- 80,000 a year, four in each air cylinder.
- Pulls two end covers together over a tube, against air pressure and the piston's blows.
- Datum: front mounting face. The rear mounting face lies at 284 mm.
- Nuts: M6 x 1, seated at 23.5 mm and 260.5 mm. The rear nut is run on first; the front one is tightened last, to 5.1 N m, for 4.25 kN.
- Mounting screws enter the same nuts from outside, 16 mm deep from each mounting face, and must not touch the rod.
- Covers: 6.4 mm holes, through which the rod is pushed from the rear.
- Tube: 37 mm outside, its axis 23 mm from the rod's.
- Indoor air, -10 to 60 °C.

The screws decide the length. Ending 16.5 mm inside each mounting face leaves them 0.5 mm spare and makes the rod 284 - 33 = 251 mm long. Each nut then overlaps the rod by 7 mm, more than one thread diameter.

The rod is C45 wire of 5.3 mm, cut to length, with M6 threads rolled on both ends. Rolling raises the crests from the wire's own size, so nothing is cut away and the plain shank stays slimmer than the thread. It clears the tube by about 1.8 mm. At 4.25 kN the thread's 20.1 mm² carries 211 MPa. Zinc plating protects the exposed length.

The threads differ on purpose. The rear one is 7.5 mm long, so the first nut runs out of thread close to its place. The front one is 10.5 mm and reaches 3.5 mm past the nut's seat, which leaves room to tighten.

The part in CadQuery (millimetres):

```python
"""Tie rod; z runs rearward from its front end, which lies 16.5 mm inside the front mounting face."""

import cadquery as cq

STROKE = 200
BODY_L = 84 + STROKE
LEAD = 0.5  # lead-in chamfers
TIE_M = 6
TIE_D = 5.3
TIE_SHORT, TIE_LONG = 7.5, 10.5  # thread lengths; the rear nut is run onto the short one first
TIE_SUNK = 16.5  # leaves the M6 mounting threads free for 16
TIE_L = BODY_L - 2 * TIE_SUNK

result = (
    cq.Workplane("XY")
    .circle(TIE_M / 2)
    .extrude(TIE_LONG)
    .faces(">Z")
    .workplane()
    .circle(TIE_D / 2)
    .extrude(TIE_L - TIE_LONG - TIE_SHORT)
    .faces(">Z")
    .workplane()
    .circle(TIE_M / 2)
    .extrude(TIE_SHORT)
    .faces("<Z or >Z")
    .edges()
    .chamfer(LEAD)
)
```
